We need a hollow hand screw that holds one 1.6 mm PTFE tube in the cap of a solvent waste bottle and seals the port round it. The tube is pushed through from above and runs on into the bottle.

Port, in depths below its mouth: 1/4-28 UNF thread to 7 mm; 5.5 mm bore to a flat floor at 8.4; in that floor a conical seat, 30 degrees included, from 4.4 down to 3.3 mm across; then a 3.3 mm passage. The port is PTFE. The next port's mouth is 17 mm away on centres and its axis leans away, to 20 mm at 9 mm above the mouth; fingers must get between.

It is tightened without tools, normally to 0.15 N m, though firm fingers reach 0.3. The tube should hold against 10 N. There must be no loose parts, and users must tell it at a glance from the screws for 2.2 and 3.2 mm tubes. It meets acetonitrile, methanol and 200 °C. Yearly need: 5,000.

With no loose ferrule allowed, the screw's own nose has to seal and grip. PFA resists the solvents, can be injection moulded, and is soft enough to close on a tube. Green colour marks the size.

The nose is 28 degrees included against the seat's 30, so its 3.6 mm tip touches first. Driven down to the 3.3 mm passage, it closes 0.15 mm a side. The last 2.5 mm of bore is exactly 1.6 mm, broken only by three ring grooves; above that it widens only by the pin's draft, then through the head as a funnel to 4.5 mm, for threading the tube.

The grooves are there for grip. A plain bore is estimated to hold 8 to 10 N at 0.2 N m, so only 6 to 7.5 N at the normal 0.15, which is 2.5 to 4 N short of the 10 asked. The closing nose squeezes the tube into the grooves, which are 0.4 mm wide and 0.05 mm deep and lie within the 2.05 mm that the seat closes. Each gives the tube a step of π × 1.65 × 0.05 = 0.26 mm² to bear on. With PTFE yielding at about 8 MPa, the three add 3 × 0.26 × 8 = 6.2 N, which makes 12.2 to 13.7 N at 0.15 N m. Between them the bore stays at 1.6 mm, so the tube still pushes through. Their sides slope at 45 degrees, and the mould's pin is drawn only when the nose is out of its steel and free to stretch the 6% that the pin's rings need.

Eight thread turns lie below a 5.5 mm neck. The three-lobed head is 6.3 mm high and 9.5 mm across, which leaves room for fingers. Slides form the thread, but the nose lies in one piece of steel, so no flash crosses the seal.

Two weak points remain. The 5.3 mm thread root starts to yield at about 0.23 N m, short of 0.3. Grip is only estimated, and needs testing: before the mould is settled, turned samples must show that 10 N holds at 0.15 N m.

The part in build123d (millimetres):

```python
"""Green fitting; z = 0 under its head, which stands 2.7 mm above the port's mouth when seated as drawn."""

from math import radians, tan
from build123d import *

DRAFT, PIN_DRAFT = 1, 0.5
UNF_D = 6.35
UNF_PITCH = 25.4 / 28
PORT_DEPTH = 8.4
SEAT_D, SEAT_ANGLE = 4.4, 15  # the seat for cone noses is sunk in the flat floor
HEAD_H, HEAD_EDGE, HEAD_SLOPE, LOBE_R, LOBE_W, FLANK_R = 6.3, 0.2, 7, 4.6, 2.2, 3
PANEL_H, PANEL_W, PANEL_SIDE, PANEL_DEPTH, PANEL_CORNER = 4.7, 2.2, 12, 0.15, 0.4
MOUTH_D, NECK_D, NECK_L, NECK_R, STAND = 4.5, 5.5, 0.9, 0.2, 2.7
UNF_ROOT_D, UNF_ROOT_W = 5.3, UNF_PITCH / 4  # 1/4-28 UNF-2A, pitch diameter 5.69
OPEN_TURNS = 3  # a little over two of these stand out of the port; the slides form the same thread on to its end, drawn plain
THREAD_TURNS, SHANK_D, NOSE_ANGLE = 8, 5, 14
CLAMP_L = 2.5  # the end of the bore has no draft and no play on the tube
RING_Z, RING_W, RING_DEPTH = (1.55, 0.9, 0.25), 0.4, 0.05  # grip grooves, above the tip; the seat squeezes the tube into them
THREAD_END = NECK_L + THREAD_TURNS * UNF_PITCH
SHANK_Z = THREAD_END + 0.4
NOSE_PRESS = 0.15  # past touching its seat; on a tube it is swaged about three quarters of a turn in all
NOSES = {"Green": (1.6, 3.6), "Purple": (2.2, 3.6), "Yellow": (3.2, 4.2)}


def slope(angle):
    return tan(radians(angle))


def wedge(width, height, side, corner):
    """A grip's outline: narrow at y = 0, where its corners are round, and widening toward y = height."""
    wide = width + 2 * abs(height) * slope(side)
    with BuildSketch(mode=Mode.PRIVATE) as outline:
        Polygon((-width / 2, 0), (width / 2, 0), (wide / 2, height), (-wide / 2, height), align=None)
        fillet(outline.vertices().filter_by_position(Axis.Y, 0, 0), corner)
    return outline.sketch


def groove_turn(root_r, crest_r, pitch, tip, angle):
    """One turn of a right-hand thread's groove, rising from z = 0 on +x."""
    open_r = crest_r + (crest_r - root_r) * 0.05
    mouth = tip + 2 * abs(open_r - root_r) * slope(angle / 2)
    with BuildPart() as turn:
        with BuildSketch(Plane.XZ):
            Polygon((root_r, -tip / 2), (open_r, -mouth / 2), (open_r, mouth / 2), (root_r, tip / 2), align=None)
        with BuildLine():
            Helix(pitch, pitch, root_r)
        sweep(is_frenet=True)
    return turn.part


def head_outline(z, inset=0):
    """Three lobes with hollow flanks, drafted from the head's underside."""
    inset += z * slope(DRAFT)
    right, left = (Vector(LOBE_R - inset, side * (LOBE_W / 2 - inset * 0.7)) for side in (-1, 1))
    hollow = Vector(FLANK_R - inset, 0)
    with BuildSketch(Plane.XY.offset(z), mode=Mode.PRIVATE) as outline:
        with BuildLine():
            for angle in (0, 120, 240):
                Line(right.rotate(Axis.Z, angle), left.rotate(Axis.Z, angle))
                ThreePointArc(left.rotate(Axis.Z, angle), hollow.rotate(Axis.Z, angle + 60), right.rotate(Axis.Z, angle + 120))
        make_face()
    return outline.sketch


def tip_z(tip_d):
    """Where a nose ends: all heads stand equally high when they are seated."""
    return -STAND - PORT_DEPTH - (SEAT_D - tip_d) / 2 / slope(SEAT_ANGLE) - NOSE_PRESS


def make_fitting(bore, tip_d, blind=False):
    """A hollow screw without a ferrule. The seat meets the nose at its tip first, and closes it onto the tube."""
    tip = tip_z(tip_d)
    nose = tip + (SHANK_D - tip_d) / 2 / slope(NOSE_ANGLE)
    end = nose if blind else tip
    run = (UNF_D - NECK_D) / 2 * slope(30)
    # The grooves' sides slope at 45 degrees, so that the mould's pin pulls out
    rings = [] if blind else [(bore / 2 + out, end + foot + up) for foot in RING_Z for out, up in
                              ((0, RING_W), (RING_DEPTH, RING_W - RING_DEPTH), (RING_DEPTH, RING_DEPTH), (0, 0))]
    with BuildPart() as panels:
        with BuildSketch(Plane.YZ.offset(-LOBE_R)):
            with Locations((0, HEAD_H - PANEL_H)):
                add(wedge(PANEL_W, HEAD_H, PANEL_SIDE, PANEL_CORNER))
        extrude(amount=LOBE_R)
        loft([head_outline(z, PANEL_DEPTH) for z in (0, 2 * HEAD_H)], mode=Mode.SUBTRACT)
    groove = groove_turn(UNF_ROOT_D / 2, UNF_D / 2, UNF_PITCH, UNF_ROOT_W, 60)
    with BuildPart() as stem:
        with BuildSketch(Plane.XZ):
            Polygon((0, -NECK_L), (NECK_D / 2, -NECK_L), (UNF_D / 2, -NECK_L - run), (UNF_D / 2, run - THREAD_END),
                    (SHANK_D / 2 - (nose + SHANK_Z) * slope(DRAFT), -SHANK_Z),
                    (SHANK_D / 2, nose), (tip_d / 2, tip), (0, tip), align=None)
        revolve(axis=Axis.Z)
        for turn in range(1, OPEN_TURNS + 1):
            with Locations((0, 0, run - NECK_L - turn * UNF_PITCH)):
                add(groove, mode=Mode.SUBTRACT)
    with BuildPart() as fitting:
        loft([head_outline(z) for z in (0, 2 * HEAD_H)])
        with BuildSketch(Plane.XZ):
            Polygon((0, -1), (MOUTH_D / 2 + LOBE_R, -1), (MOUTH_D / 2 + LOBE_R, HEAD_H - LOBE_R * slope(HEAD_SLOPE)),
                    (MOUTH_D / 2, HEAD_H), (0, HEAD_H), align=None)
        revolve(axis=Axis.Z, mode=Mode.INTERSECT)
        top = fitting.faces().filter_by(GeomType.CONE).sort_by(Axis.Z)[-1]
        fillet(top.edges().filter_by(GeomType.BSPLINE), HEAD_EDGE)
        with PolarLocations(0, 3):
            add(panels.part, mode=Mode.SUBTRACT)
        Cylinder(NECK_D / 2, NECK_L, align=(Align.CENTER, Align.CENTER, Align.MAX))
        fillet(fitting.faces().filter_by(Plane.XY).sort_by(Axis.Z)[1].inner_wires()[0].edges(), NECK_R)
        add(stem.part)
        with BuildSketch(Plane.XZ):
            Polygon((0, HEAD_H), (MOUTH_D / 2, HEAD_H), (bore / 2 - (end + CLAMP_L) * slope(PIN_DRAFT), 0),
                    (bore / 2, end + CLAMP_L), *rings, (bore / 2, end), (0, end), align=None)
        revolve(axis=Axis.Z, mode=Mode.SUBTRACT)
    return fitting.part


result = make_fitting(*NOSES['Green'])
```
